- This wheel turns above a fixed bridge in a small servo; its driving pinion stands lower, beside the bridge.
- Datum: top of the bridge's 3.0 mm boss, on the wheel's axis; z up, mm.
- Bridge: 5.7 across, top at z = -1.3; the boss rises from it to z = 0.
- The wheel is pressed on a knurled spigot, 3.52 across, from z = 0 to 1.35, where a shoulder stops it.
- Driving pinion: 9 teeth, module 0.3, 20°, shifted +0.5, 7.2 away, z = -2.55 to -0.75.
- On that same axis: a 12.0 wheel with its top at z = -2.55, a 6.0 pinion at z = -0.75 to 1.75, and a 10.2 wheel from z = 1.75 up.
- 0.06 N m at stall, both ways; up to 1,330 rpm. Greased.
- 20,000 pieces a year.

The teeth must run lower than the hub, with a bridge in between, so the wheel is a cup turned upside down.

Its wall has to fit between the 5.7 mm bridge and a pinion whose teeth come within 4.2 mm of the axis. A 6.2 mm bore and a 7.9 mm outside leave 0.25 mm on each side and a wall of 0.85 mm. The hollow ends 0.1 mm above the boss, so only the spigot touches it. The remaining web, 1.25 mm thick, has a 3.5 mm hole, 0.02 mm tight on the knurl.

On 7.2 mm centres the toothed rim has 39 teeth and is 12.0 mm across. It is 1.0 mm wide, with 0.4 mm to the gears that pass above and below. Stall puts 0.06 N m / 5.85 mm = 10 N on it.

Pre-hardened 42CrMo4 carries this load, and avoids distorting a thin cup in a furnace. The cup is turned in two holdings, then hobbed.

CAD program (build123d, mm):

```python
"""Second wheel. The stepped gear: its cup covers the bridge.

Here z = 0 is the underside of the toothed rim, 2.15 mm below the top of the bridge's boss.
"""

from functools import cache
from math import acos, cos, hypot, pi, radians, sin, tan
from build123d import *

STAGE_2 = (0.3, 9, 39)
SHIFT = 0.5  # pinions are shifted out, wheels in
BACKLASH_2 = 0.025
ROOT_FILLET = 0.25  # of the module


def tip_d(module, teeth, shift):
    return module * (teeth + 2 + 2 * shift)


DECK_Z = 17.9
THRUST_H = 0.2
GEAR_GAP = 0.4
GEAR_1_Z = DECK_Z + THRUST_H
WHEEL_1_B = 1.25
WHEEL_2_Z, WHEEL_2_B = GEAR_1_Z + WHEEL_1_B + GEAR_GAP, 1.0
PINION_1_B = WHEEL_2_B + 2 * GEAR_GAP
PINION_3_Z = GEAR_1_Z + WHEEL_1_B + PINION_1_B
PINION_3_B = 2.5
WHEEL_3_Z = PINION_3_Z + PINION_3_B
CUP_D, CUP_BORE, CUP_DEPTH, CUP_H = 7.9, 6.2, 2.25, WHEEL_3_Z - GEAR_GAP - WHEEL_2_Z
WHEEL_BORE = 3.5
GEAR_CHAMFER = 0.15
ON_FLOOR = (Align.CENTER, Align.CENTER, Align.MIN)
HANGING = (Align.CENTER, Align.CENTER, Align.MAX)


def polar(radius, angle):
    return radius * cos(angle), radius * sin(angle)


@cache
def gear_outline(module, teeth, shift, backlash, outside=None):
    """Involute teeth of 20 degrees with rounded roots, the first on +X."""
    pressure = radians(20)
    pitch_r = module * teeth / 2
    base_r, root_r = pitch_r * cos(pressure), pitch_r + module * (shift - 1.25)
    tip_r, foot_r = (outside or tip_d(module, teeth, shift)) / 2, max(base_r, root_r)
    thickness = module * (pi / 2 + 2 * shift * tan(pressure)) - backlash

    def half(r):
        roll = acos(min(1, base_r / r))
        return thickness / (2 * pitch_r) + tan(pressure) - pressure - tan(roll) + roll

    flank = [foot_r + (tip_r - foot_r) * t for t in (0, 0.1, 0.3, 0.6, 1)]
    with BuildSketch() as tooth:
        with BuildLine():
            for side in (-1, 1):
                for first in (0, 2):
                    ThreePointArc(*[polar(r, side * half(r)) for r in flank[first:first + 3]])
            ThreePointArc(*[polar(tip_r, side * half(tip_r)) for side in (-1, 0, 1)])
            Polyline(*[polar(r, side * half(foot_r)) for r, side in ((foot_r, -1), (0.9 * root_r, -1), (0.9 * root_r, 1), (foot_r, 1))])
        make_face()
    with BuildSketch() as outline:
        Circle(root_r)
        with PolarLocations(0, teeth):
            add(tooth.sketch)
        fillet([v for v in outline.vertices() if hypot(v.X, v.Y) < root_r + 0.001], ROOT_FILLET * module)
    return outline.sketch


def wheel_outline(stage, backlash, outside=None):
    return gear_outline(stage[0], stage[2], -SHIFT, backlash, outside)


with BuildPart() as wheel:
    extrude(wheel_outline(STAGE_2, BACKLASH_2), WHEEL_2_B, dir=(0, 0, 1))
    Cylinder(CUP_D / 2, CUP_H, align=ON_FLOOR)
    chamfer(wheel.faces().sort_by(Axis.Z)[-1].edges(), GEAR_CHAMFER)
    Cylinder(CUP_BORE / 2, CUP_DEPTH, align=ON_FLOOR, mode=Mode.SUBTRACT)
    Cylinder(WHEEL_BORE / 2, CUP_H, align=ON_FLOOR, mode=Mode.SUBTRACT)
    with Locations((0, 0, CUP_H)):
        Cone(WHEEL_BORE / 2, WHEEL_BORE / 2 + GEAR_CHAMFER, GEAR_CHAMFER, align=HANGING, mode=Mode.SUBTRACT)

result = wheel.part
```
